Two-bladed propeller for a crop-spraying drone, turning clockwise seen from above.

- It must lift 55 N at 5,200 rpm for no more than 1.4 N m.
- The next rotor's axis is 600 mm away, and its propeller is the same size.
- The hub sits on a flat 27 mm face with a 9.9 mm pilot, 6 mm high. A 27 mm cap clamps it from above.
- Two M3 screws on a 19 mm circle pass through steel sleeves, 5 mm outside and 7 mm long, which take the clamping force.
- The motor below is 69 mm across, and its top lies 17 mm under the hub's seat.
- Spray, sun and an occasional knock from a branch.
- 900 a year, all alike enough to balance with little work.

A twisted blade that must repeat 900 times a year calls for a mould. I choose nylon with 30 % glass for stiffness and toughness.

The diameter is 534 mm, which leaves 66 mm to the next propeller's tips. The blade is widest, 52 mm, between 75 and 100 mm out, and narrows to the tip. From 100 mm outward the twist falls from 16° to 6°, a steady pitch of about 178 mm. The outer sections are arched for lift: their chord is bowed by 4 %, and with four fifths of the belly on top the mean line rises by about 5.5 % of the chord.

Each blade lifts 27.5 N. Taken at about 200 mm, that bends the root with 5.5 N m, so the blade thickens to 6.6 mm there and its edges get blunter. Solid, such a root would sink and warp in the mould. Drafted grooves from below core the hub and roots out to 48 mm, leaving ribs under a 2.8 mm skin.

The hub is 7 mm high to match the sleeves. Their 5.2 mm holes lie along the blades, and the bore is 10 mm for the pilot.

The model, in build123d:

```python
"""Propeller CW. The origin is at the middle of the hub's height; the hub's seat is at z = -3.5."""

import math
from build123d import *

HUB_D = 27
HUB_PCD = 19
PROP_BORE = 10
PROP_HUB_H = 7
PROP_SLEEVE_HOLE = 5.2
BLADE = [(4, 24, 0, 6.6, 0, -0.2), (14, 26, 0, 6.6, 0, -0.2), (26, 29, 9, 6.2, 0, -0.9), (38, 35, 17, 5.4, -1, -2.3), (55, 46, 21, 4.6, -2.5, -4.4), (75, 52, 19, 4.5, -3.5, -5.2),
         (100, 52, 16, 4.2, -3.5, -4.1), (130, 48, 12.5, 3.8, -3, -2.4), (160, 42, 10, 3.2, -2.5, -0.7), (190, 35, 8.5, 2.7, -2, 0.6), (220, 27, 7.5, 2.2, -2, 1.7),
         (245, 19, 6.5, 1.8, -2.5, 2.6), (260, 11, 6, 1.5, -3.5, 3.2), (267, 5, 6, 1.2, -4.5, 3.4)]
BLADE_LAND, BLADE_CROWN = 0.8, 0.8
ROOT_LANDS = {4: 6, 14: 6, 26: 4.6, 38: 3, 55: 1.2}  # toward the hub the edges thicken, to bear the blade's bending
BLADE_ARCH, ROOT_ARCHES = 0.04, {4: 0, 14: 0, 26: 0.01, 38: 0.025}  # as a share of the chord; with it a rotor gives 55 N at 5200 rpm
FLUTES, FLUTE_W, FLUTE_TO, FLUTE_UNDER, PROP_SKIN = [(0, 14), (5.3, 5.5), (9.8, -2)], 2.5, 48, 15, 2.8  # place across, and start; hub and roots are cored from below into ribs
CUT = Mode.SUBTRACT


def polar(radius, angle):
    return radius * math.cos(math.radians(angle)), radius * math.sin(math.radians(angle))


def circle_of(pcd, count, first=0):
    return [polar(pcd / 2, first + 360 * k / count) for k in range(count)]


PROP_SCREWS = circle_of(HUB_PCD, 2)


def chord_point(station, share, hand):
    """The point of a blade's chord at that share of the way from the leading to the trailing edge."""
    _, chord, twist, _, sweep, height = station
    y, z = polar((0.5 - share) * chord, twist)
    return hand * (sweep + y), height + z


def blade_arch(station):
    return ROOT_ARCHES.get(station[0], BLADE_ARCH) * station[1]


def blade_section(station, hand):
    land = ROOT_LANDS.get(station[0], BLADE_LAND)
    belly, arch = 2.25 * (station[3] - land), 4 / 3 * blade_arch(station)
    with BuildSketch(Plane.YZ.offset(station[0])) as section:
        with BuildLine():
            back, face = (Bezier(*(Vector(chord_point(station, k / 3, hand)) + Vector(0, (0 < k < 3) * arch + side * (land / 2 + (k == 1) * share * belly)) for k in range(4)))
                          for side, share in ((1, BLADE_CROWN), (-1, 1 - BLADE_CROWN)))
            Line(back @ 0, face @ 0)
            Line(back @ 1, face @ 1)
        make_face()
    return section.sketch


def solid_propeller(hand):
    with BuildPart() as prop:
        blade = loft([blade_section(station, hand) for station in BLADE])
        add(blade.rotate(Axis.Z, 180))
        Cylinder(HUB_D / 2, PROP_HUB_H)
    return prop.part


def flutes_under(solid):
    with BuildPart() as flutes:
        with BuildSketch(Plane.XY.offset(-FLUTE_UNDER)):
            for y, start in FLUTES:
                with GridLocations(FLUTE_TO + start, 2 * y, 2, 2 if y else 1):
                    SlotOverall(FLUTE_TO - start, FLUTE_W)
        extrude(amount=FLUTE_UNDER + PROP_HUB_H, taper=DRAFT)
        add(solid.moved(Pos(0, 0, -PROP_SKIN)), mode=Mode.INTERSECT)
    return flutes.part


DRAFT = 0.6
hand = -1

solid = solid_propeller(hand)
with BuildPart() as prop:
    add(solid)
    add(flutes_under(solid), mode=CUT)
    Hole(PROP_BORE / 2)
    with Locations(*PROP_SCREWS):
        Hole(PROP_SLEEVE_HOLE / 2)

result = prop.part
```
